The shoulder drive of a powered suit hangs from a hinge lug above and behind it, and this part joins the two. Datum: the drive's axis and seating face, seen from outside the right arm with x forward and y up; the left arm mirrors it. The drive has an 84 mm spigot, M5 threads at 48 mm radius at 88, 148, 268 and 328°, and a 5 mm dowel at 208°. A 9 mm pin on the arm sweeps at 58 mm radius from −120 to 55° and must stop there. The lug's base, 60 × 20 mm, lies on the inner face, centred on (−42, 59). It has M5 screws 22 mm and 5 mm dowels 10 mm either side of centre. A return spring's M5 anchor goes at (−80, 59). The lug sees up to 80 N m in the part's plane. Twenty a year.

All the neighbours lie flat on it, so this is a 6 mm 6061-T6 plate: laser cut, then bored and drilled in one set-up for the drive. With through features only, the same plate turned over serves the left arm.

The stop pin sets the ring's size. Its slot, 10 mm wide at 58 mm radius, needs metal outside it, and a 136 mm ring leaves 5 mm.

An ear grows from the ring's upper rear edge, ends level with the lug's top, and runs on to x = −87 for the spring anchor. Fillets of 12 mm join ear and ring, where the arm's torque passes.

Screws in clearance holes would let the arm rock, so the two dowels take the torque: 80 N m over 20 mm is 4 kN each. In 6 mm of plate that is 4,000/(5 × 6) = 133 MPa. Their holes are reamed with the lug screwed on, so both fit without play, and the pair then stays together.

The part in CadQuery (millimetres):

```python
"""Shoulder ring."""

import math
import cadquery as cq

DRUM_LEAD, DRUM_DROP = 42, 59  # shoulder axis ahead of and below the lug
RANGE = (-30, 145)
CLEARANCE = {5: 5.5}


def polar(r, angle, centre=(0, 0)):
    return centre[0] + r * math.cos(math.radians(angle)), centre[1] + r * math.sin(math.radians(angle))


SPIGOT_D = 84
SOCKET_ANGLE = 208
MOUNT_SCREWS = [polar(48, SOCKET_ANGLE + angle) for angle in (60, 120, 240, 300)]
MOUNT_DOWEL = [polar(48, SOCKET_ANGLE)]
DOWEL_D = 5
ARM_T, RING_PLATE_D = 6, 136
STOP_R = 58
STOP_SLOT_W = 10
LUG_H = 20
LUG_SCREW_Y = 22
LUG_DOWEL_Y = 10
ANCHOR_Y = 38
STRAIGHT = -90  # where the driven link points on the ring plate at 0 degrees

LUG_SCREWS = [(-DRUM_LEAD - LUG_SCREW_Y, DRUM_DROP), (-DRUM_LEAD + LUG_SCREW_Y, DRUM_DROP)]
LUG_DOWELS = [(-DRUM_LEAD - LUG_DOWEL_Y, DRUM_DROP), (-DRUM_LEAD + LUG_DOWEL_Y, DRUM_DROP)]
ANCHOR_AT = (-DRUM_LEAD - ANCHOR_Y, DRUM_DROP)


def near(x, y):
    return cq.selectors.NearestToPointSelector((x, y, 0))


# the outline that is added to the ring
NECK = [
    (0, 10),
    (0, DRUM_DROP + 6),
    (-12, DRUM_DROP + LUG_H / 2),
    (ANCHOR_AT[0] - 7, DRUM_DROP + LUG_H / 2),
    (ANCHOR_AT[0] - 7, DRUM_DROP - LUG_H / 2 + 2),
    (-70, DRUM_DROP - LUG_H / 2 - 3),
    (-50, 10),
]
neck = (
    cq.Sketch()
    .polygon(NECK + NECK[:1])
    .vertices(near(*NECK[2])).fillet(12).reset()
    .vertices(near(*NECK[3]) + near(*NECK[4]) + near(*NECK[5])).fillet(9).reset()
)

# the ring and its neck, blended where their outlines cross
plan = (
    cq.Sketch()
    .circle(RING_PLATE_D / 2)
    .face(neck)
    .clean()
    .reset()
    .vertices(near(-7.7, 67.6) + near(-61.1, 29.9))
    .fillet(12)
    .reset()
)

plate = (
    cq.Workplane("XY")
    .placeSketch(plan)
    .extrude(-ARM_T)
    .pushPoints([(0, 0)])
    .hole(SPIGOT_D)
)

# The stop pin meets the slot's ends half a degree past the drive's range.
start, end = (STRAIGHT + value for value in RANGE)
middle = (start + end) / 2
inner, outer = STOP_R - STOP_SLOT_W / 2, STOP_R + STOP_SLOT_W / 2
plate = (
    plate
    .moveTo(*polar(outer, start))
    .threePointArc(polar(outer, middle), polar(outer, end))
    .threePointArc(polar(STOP_SLOT_W / 2, end + 90, polar(STOP_R, end)), polar(inner, end))
    .threePointArc(polar(inner, middle), polar(inner, start))
    .threePointArc(polar(STOP_SLOT_W / 2, start - 90, polar(STOP_R, start)), polar(outer, start))
    .close()
    .cutBlind(-ARM_T)
)

# M5 screws, then dowels and M5 threads
plate = (
    plate
    .pushPoints(MOUNT_SCREWS)
    .hole(CLEARANCE[5])
    .pushPoints(MOUNT_DOWEL + LUG_DOWELS)
    .hole(DOWEL_D)
    .pushPoints(LUG_SCREWS + [ANCHOR_AT])
    .hole(5)
)

result = plate
```
